- The flat top of a small shelf on a stand inside a welding booth, for hand tools and spare nozzles, 10 kg at most.
- It rests on a U-shaped bracket of 3 mm steel sheet. Datum: middle of the stand's face, at the bracket's top edge; x runs sideways, y away from the stand.
- The bracket's back lies against y = 0. Its two cheeks have their outer faces at x = -91.5 and x = 106.5, and end at y = 150.
- Hot nozzles and spatter land on it.
- Yearly need: 40.

Hot nozzles rule out plastic, and the bracket is steel, so a plain S235 plate welded on is the simplest top. It measures 204 x 153 mm and overhangs both cheeks and their front ends by 3 mm. That ledge takes the weld from below and leaves the top clean. The back edge is flush with the bracket.

It is 6 mm thick. A 100 N load in the middle of the 192 mm span gives only about 5 MPa, so strength would allow less. The extra thickness helps it stay flat beside the welds. The corners are rounded to 4 mm. It is laser-cut with no holes, and painted after welding.

The model, in FreeCAD:

```python
"""Shelf plate."""

import FreeCAD as App
import Part
from FreeCAD import Vector

left, right, reach = -90, 105, 150  # shelf: left, right, reach
t = 6
radius = 4

# A flat blank on z = 0.
plate = Part.makeBox(right - left + 9, reach + 3, t, Vector(left - 4.5, 0, 0))
corners = [e for e in plate.Edges if abs(e.BoundBox.ZLength - t) < 0.01]
result = plate.makeFillet(radius, corners)

Part.show(result)
```
